- Main length of a drone's spray lance: it carries water to the tip and holds the tip out ahead of the rotors.
- Datum: the lance's swivel axis. A root fitting has its socket floor at 40 mm and a tip fitting at 872 mm. Both sockets are 13.6 mm in bore and 12 mm deep.
- Water: 10 L/min at 207 bar, 280 at most.
- Bending at the root: 30 N m from the jet. A slipping clutch limits a snag from above or below to 40 N m, and the tube must not yield before it slips.
- Mass matters, as it hangs far forward.
- Outdoors, with detergent. 200 a year.

Bending sets the wall, not pressure. A 13.5 mm tube fills the sockets with 0.05 mm a side for braze. With a 2.9 mm wall it has 216 mm³ of section modulus, so 40 N m gives 185 MPa, under the 215 MPa or so at which 304 yields. A 2.3 mm wall would reach 204 MPa and leave little margin. At 280 bar the hoop stress is only 55 MPa.

Type 304 stainless resists detergent without a coating, and it brazes well to stainless fittings. Seamless quarter-inch pipe of the heavy series has this size, so it is bought by the length and sawn to 832 mm, the distance between the socket floors. Stock pipe can be 0.3 mm over or under its diameter, too much for the sockets, so it is ordered to within 0.1 mm, and an end over 13.5 mm is turned down to that for the 12 mm in its socket. An end 0.1 mm under leaves 0.1 mm a side, which braze still fills.

The 7.7 mm bore keeps the water at about 3.6 m/s. The tube weighs 0.64 kg, the price of a plain straight pipe that survives a snag from above or below. No clutch guards it from the side: it yields at 46 N m, which is about 36 N sideways at the nozzle, 1.27 m from the swivel, with the jet off. While it sprays, the jet's 30 N m bends the tube too, and less than 30 N sideways can be enough. A tube bent that way must be replaced before the next flight.

CAD program (CadQuery, mm):

```python
"""Lance tube. It runs along +x from its root end at x = 0, which lies 40 mm out from the swivel axis."""

import cadquery as cq

LANCE_D, LANCE_WALL, LANCE_LENGTH = 13.5, 2.9, 832  # quarter-inch pipe, heavy series

result = (
    cq.Workplane("YZ")
    .circle(LANCE_D / 2)
    .circle(LANCE_D / 2 - LANCE_WALL)
    .extrude(LANCE_LENGTH)
)
```
